- Keeps the inner rings of two angular contact bearings apart on a gear shaft in a robot's wrist.
- Shaft: 60 mm, turning at up to 2,400 rpm.
- Bearings: 60 x 95 x 18. The side faces of their inner rings reach out to about 70 mm diameter.
- The outer rings are held apart by a sleeve 74 mm long with an 86 mm bore.
- A nut on the shaft clamps the inner rings and this piece with about 10 kN.
- The pair needs a light preload: tightening the nut should bring the inner rings 0.02 mm closer than the outer ones.
- Grease fills the space around it.
- 4,000 a year.

Length is what matters here. The piece is 73.98 mm long against the outer sleeve's 74, and that difference is the preload. Neither length has to be exact by itself, so the faces of both are ground as a pair.

It is turned from S235 tube. A 68 mm outside stays within the inner rings' side faces, clear of cage and balls. The bore is 60.1 mm, so it slides on the shaft and the rings alone do the centring.

That leaves a wall of about 4 mm and 795 mm² of section. The nut's 10 kN press it with 13 MPa and shorten it by about 0.004 mm, a fifth of the preload gap. A much thinner wall would make the preload depend on how hard the nut is tightened.

The part in CadQuery (millimetres):

```python
"""Inner spacer."""

import cadquery as cq

LEAD_IN = 0.5

SPACER_LENGTH = 74
PRELOAD = 0.02

result = (
    cq.Workplane("XY")
    .circle(68 / 2)
    .circle(60.1 / 2)
    .extrude(SPACER_LENGTH - PRELOAD)
    .edges("%CIRCLE")
    .chamfer(LEAD_IN)
)
```
